- Rear roller in each foot of a small walking toy; it turns freely both ways.
- Axle: a fixed steel pin, 2 mm across, 7 mm above the floor.
- Side cheeks stand 11.6 mm apart, and the roller must not bind on them.
- Worst load: a child leans on the toy, which puts 55 N on this roller.
- It runs on hard indoor floors with dust and hair, and nobody will oil it.
- Needed: 200,000 a year.

The axle height fixes the radius at 7 mm. The rest is about low friction and an even wall.

Acetal slides on steel without oil. At 55 N the bore sees 55 / (2 x 11.1) = 2.5 MPa, which is little for it. The bore is 2.15 mm, with a chamfer at each end.

A solid roller 14 mm across would sink as it cools. So it is moulded with a ring-shaped pocket from each side, which leaves a middle web of 1.6 mm and a rim of 1.6 mm at its edges and 1.8 mm at the web, round a slim hub. The parting runs round the middle, and both tool halves pull straight.

Only the hub, 11.1 mm long, can touch the cheeks. Rubbing there is at a small radius and costs little torque. The rim stands back 0.6 mm on each side, so the stub of the gate on its flank can't scrape. The rim is still 9.9 mm wide, but that doesn't spread the load on a hard floor. Its draft of 0.6 degrees leaves each edge 0.05 mm clear, so the roller bears on a narrow band round the middle, right over the web, and will wear there first.

The part in CadQuery (millimetres):

```python
"""Heel roller. Only its hub runs against the cheeks; the rim, which takes the gate, stands back.

The origin is the middle of the axle, 7 above the floor, and x runs along the axle.
"""

import math
import cadquery as cq

THIN = 1.6
DRAFT, RIB_DRAFT = 3, 0.6
LEAD = 0.3
ROLLER_R = 7
ROLLER_HALF = 5.55
PAWL_HUB = 4.6
AXLE_BORE = 2.15
GATE_FLAT = 0.6


def slope(degrees):
    return math.tan(math.radians(degrees))


rim_half = ROLLER_HALF - GATE_FLAT
pocket_draft = (ROLLER_HALF - THIN / 2) * slope(DRAFT)

# Half the section as (x, radius), from the bore out to the rim
half = [
    (ROLLER_HALF - LEAD, AXLE_BORE / 2),
    (ROLLER_HALF, AXLE_BORE / 2 + LEAD),
    (ROLLER_HALF, PAWL_HUB / 2),
    (THIN / 2, PAWL_HUB / 2 + pocket_draft),
    (THIN / 2, ROLLER_R - THIN - pocket_draft),
    (rim_half, ROLLER_R - THIN - GATE_FLAT * slope(DRAFT)),
    (rim_half, ROLLER_R - rim_half * slope(RIB_DRAFT)),
]

result = (
    cq.Workplane("XY")
    .polyline(half + [(0, ROLLER_R)] + [(-x, r) for x, r in reversed(half)])
    .close()
    .revolve(360, (0, 0, 0), (1, 0, 0))
)
```
